Twenty equal fingers carry 1250 A from a moving cylinder to a fixed piston's tube, in SF6. At 3,000 poles a year that makes 60,000.

Heights count down from the underside of the piston's head.
- The tube is 48 mm across. A groove with a 45 mm floor runs round it, from 20.5 to 25.5 mm.
- The cylinder's bore is 68 mm and slides 55 mm along the fingers. With the breaker closed, it covers only the first 9.8 mm.
- The head has twenty 6 mm gas ports on a 28 mm radius, one above each finger. They may locate the fingers but must still pass gas.
- Two garter springs with 5 mm coils go round the whole set. Stretched to a 56 mm seat, they press each finger inward with 30 N in total.

Each finger should press on the bore with 30 N, and follow it if it runs slightly off centre.

The springs press inward but the contact must press outward, so each finger is a rocker. Its heel stands in the tube's groove. The springs act 17 mm below the heel and the pad touches the bore 17 mm above it. With the finger upright, the 30 N therefore arrives in full at the pad, and the heel gets 60 N.

To hold that force on an off-centre bore, heel and pad are crowned in height to a 20 mm radius. Straight faces, 3.9 and 5.5 mm high, would bear on their ends when the finger tilts: the pad would get only 21 N when it leans out, and 46 N when it is pushed in. With the pad 0.4 mm off, each bearing point shifts by only 0.5 mm along its crown, which keeps the pad within 10% of 30 N.

The pad's crown touches the bore 6 mm below the head, where the closed cylinder still covers it. A gap of 0.7 mm under the tail and the nib's play in its port let the pad follow the bore by 0.4 mm.

A nib, 3.2 × 4 mm, stands in the gas port and keeps the fingers evenly spaced. It fills 13 of the port's 28 mm².

At this quantity the profile is stamped from 4 mm copper ETP. Only pad and heel are milled, in plan to the rounds on which they bear and in height to their crowns, and the finger is silvered. The narrowest section, 4.8 × 4 mm at the heel, carries 62.5 A, or 3.3 A/mm².

The part in CadQuery (millimetres):

```python
"""Sliding finger. A rocker on the piston's tube: the springs round its tail press the heel in, and the milled pad out against the cylinder.

Heights count up here, and the underside of the piston's head is at 69 mm (PISTON_ROOF).
"""

import cadquery as cq

TUBE_D = 48
PISTON_L = 79
PISTON_HEAD = 10
PISTON_ROOF = PISTON_L - PISTON_HEAD
REFILL_R = 28
CYLINDER_BORE = 68
FINGER_T = 4
FINGER_ROUND = 1
FINGER_STOCK = 0.15
FINGER_BITE = 0.02  # the sprung pads are drawn a little into the cylinder that they press on
ROCKER_D, ROCKER_Z, ROCKER_W, PAD_FROM, PAD_TO, TAIL_Z = 45, 43.5, 5, 60.5, 65.5, 20
TAIL_GARTERS = (26.4, 31.6)
TAIL_SEAT = 28
CROWN_R, CROWN_REACH = 20, 5  # heel and pad are crowned in height, so that a tilted finger doesn't bear on their ends


def crowned_ring(bore, outside, height):
    """The rounds that heel and pad are milled to, each crowned about its middle height."""
    heel, pad = bore / 2, outside / 2
    heel_z, pad_z = ROCKER_Z + ROCKER_W / 2, (PAD_FROM + PAD_TO) / 2
    drop = CROWN_R - (CROWN_R**2 - CROWN_REACH**2) ** 0.5
    return (
        cq.Workplane("YZ")  # keeps the ring's seam clear of the finger
        .moveTo(heel + drop, 0)
        .lineTo(heel + drop, heel_z - CROWN_REACH)
        .threePointArc((heel, heel_z), (heel + drop, heel_z + CROWN_REACH))
        .lineTo(heel + drop, height)
        .lineTo(pad - drop, height)
        .lineTo(pad - drop, pad_z + CROWN_REACH)
        .threePointArc((pad, pad_z), (pad - drop, pad_z - CROWN_REACH))
        .lineTo(pad - drop, 0)
        .close()
        .revolve(360, (0, 0), (0, 1))
    )


def sliding_finger_corners():
    """(radius, height) of the blank: tail, heel, the nib that stands in a refill port, pad and spring seat."""
    tail, heel, pad = TUBE_D / 2 + 0.7, ROCKER_D / 2 - FINGER_STOCK, CYLINDER_BORE / 2 + FINGER_STOCK
    front, nib, back = REFILL_R - 1.6, REFILL_R + 1.6, CYLINDER_BORE / 2 - 1.5
    low, high, shoulder, top = ROCKER_Z + 0.1, ROCKER_Z + ROCKER_W - 0.1, PISTON_ROOF - 0.7, PISTON_ROOF + 4
    horn, seat = TAIL_GARTERS[0] - 2.9, TAIL_GARTERS[1] + 1.7
    return [(tail, TAIL_Z), (tail, low), (heel, low), (heel, high), (front, high), (front, top), (nib, top), (nib, shoulder), (back, shoulder),
            (pad, PAD_TO), (pad, PAD_FROM), (back, PAD_FROM - 3), (back, seat + 3), (TAIL_SEAT, seat), (TAIL_SEAT, horn), (back, horn), (back, TAIL_Z)]


def finger_blank(corners):
    section = cq.Sketch().polygon([*corners, corners[0]]).vertices().fillet(FINGER_ROUND).reset()
    return cq.Workplane("XZ").placeSketch(section).extrude(FINGER_T / 2, both=True)


finger = finger_blank(sliding_finger_corners()).intersect(
    crowned_ring(ROCKER_D, CYLINDER_BORE + 2 * FINGER_BITE, PISTON_L)
)

result = finger
```
